- Carries the lens stack of a microscope objective and slides back when a slide hits the tip. Heights are from its rear face.
- Slides 2 mm rearward, greased, in a 23.5 mm bore that spans 0.5 to 25.4 mm at rest, then lands on a flat floor with up to 50 N.
- Forward stop: a ring of 22.3 mm bore, from 26 to 30.2 mm, fitted over the nose.
- Lens cells, 18.985 mm across, fill it from 2.4 mm. A threaded ring, 20 x 0.5 mm, closes them in.
- The front cell's 21.4 mm flange seats at 34.6 mm; a cap threaded 22 x 0.5 mm clamps it.
- Three M1.6 x 2 screws at 15.5 mm shift one cell, which is only 18.6 mm across.
- An M1.6 x 2 guide screw sits at 6.2 mm.
- A fixed screw enters the outer bore by 0.3 mm at 10.5 mm.
- 600 a year.

Lenses stay on axis only if the bore and the slide share one axis, so both are turned in one chucking from brass bar. The bore is honed to 19 mm and the outside lapped to 23.48 mm. With 5 µm of nickel against wear, 0.01 mm of play remains.

It slides on three lands, with 21 mm waists between them to hold grease. The lower waist, 8 to 13.8 mm, also clears the fixed screw through the whole stroke. The middle land puts 2.24 mm of wall round the centring screws, so they sit below the surface.

The shoulder at 26 mm meets the stop ring. Ahead of it the neck is 21.2 mm, and the 22 mm nose thread passes through the ring. The thread starts at 32.2 mm, so it comes down only level with the ring's top when the barrel is pushed back.

The waist wall is 1 mm: 50 N on 63 mm² is 0.8 MPa.

CAD program (CadQuery, mm):

```python
"""Inner barrel, with its origin on its own rear face.

Names that end in _Z are heights above the objective's rear face, which lies 10 mm further back (INNER_Z).
"""

import math

import cadquery as cq

EDGE = 0.2  # edge break; it clears the corner radius that the lathe leaves in the mating piece
LEAD = 0.3  # lead-in of fine threads and close fits
RELIEF_W, RELIEF_OUT, RELIEF_IN = 0.9, 0.8, 0.2  # their reliefs: width, and steps in diameter on outside and inside threads
NICKEL = 0.005  # on the inner barrel, which is drawn before plating
STROKE = 2  # the nose gives way so far
GUIDE_D, GUIDE_PLAY, FLOOR_Z = 23.5, 0.01, 8  # honed bore that guides the nose
GUIDE_SCREW_Z = 16.2
PARFOCAL_Z = 36
DAM_Z = 40.2
NOSE_D, NOSE_Z, NOSE_THREAD_Z = 22, 44.6, DAM_Z + STROKE  # thread of the cap
SLIDE_D, INNER_Z = GUIDE_D - GUIDE_PLAY - 2 * NICKEL, FLOOR_Z + STROKE
INNER_WAISTS = (21, 18, 5.8), (21, 27.2, 5)  # the inner barrel slides on the lands, with grease between them
STACK_D = 19
STACK_Z = 13.6
DOUBLET_CELL_Z = 29
TRIPLET_CELL_Z = 22
CENTRING_Z, CENTRING_ANGLES = (DOUBLET_CELL_Z + TRIPLET_CELL_Z) / 2, (30, 150, 270)
RING_D = 20
SCREW_D = 1.6
DEBURR_D = 1.9


def section(base, *corners):
    """Half section through corners (diameter, height) or (diameter, height, chamfer), with its origin at height base."""
    points = [cq.Vector(d / 2, z - base) for d, z, *_ in corners]
    outline = []
    for i, (_, _, *size) in enumerate(corners):
        point = points[i]
        if size:
            for neighbour in (points[i - 1], points[(i + 1) % len(points)]):
                outline.append(point + (neighbour - point).normalized() * size[0])
        else:
            outline.append(point)
    return cq.Workplane("XZ").polyline(outline).close()


def groove(d_from, d_to, z, width):
    """Corners of a square groove, upward from height z."""
    return (d_from, z), (d_to, z), (d_to, z + width), (d_from, z + width)


def relief(d, step, shoulder, way):
    """Corners of a thread relief, from the shoulder to the thread, which lies above it (way 1) or below it (way -1)."""
    return (d + step, shoulder), (d + step, shoulder + way * RELIEF_W), (d, shoulder + way * RELIEF_W)


def radial(angle, r, z):
    """A workplane at radius r whose z axis points away from the optical axis."""
    x, y = math.cos(math.radians(angle)), math.sin(math.radians(angle))
    return cq.Workplane(cq.Plane(origin=(r * x, r * y, z), xDir=(0, 0, 1), normal=(x, y, 0)))


neck_d = NOSE_D - RELIEF_OUT
barrel = section(
    INNER_Z, (RING_D, INNER_Z), (SLIDE_D, INNER_Z, 2 * EDGE), *[corner for waist in INNER_WAISTS for corner in groove(SLIDE_D, *waist)],
    (SLIDE_D, PARFOCAL_Z, EDGE / 2), (neck_d, PARFOCAL_Z), (neck_d, NOSE_THREAD_Z), (NOSE_D, NOSE_THREAD_Z), (NOSE_D, NOSE_Z, LEAD),
    (STACK_D, NOSE_Z, EDGE), (STACK_D, STACK_Z, LEAD), *relief(RING_D, RELIEF_IN, STACK_Z, -1),
).revolve(360, (0, 0, 0), (0, 1, 0))

for angle, z in [(270, GUIDE_SCREW_Z), *[(a, CENTRING_Z) for a in CENTRING_ANGLES]]:
    barrel = (
        barrel.copyWorkplane(radial(angle, SLIDE_D / 2, z - INNER_Z))
        .pushPoints([(0, 0)])
        .cskHole(SCREW_D, DEBURR_D, 90, depth=SLIDE_D / 4)
    )

result = barrel
```
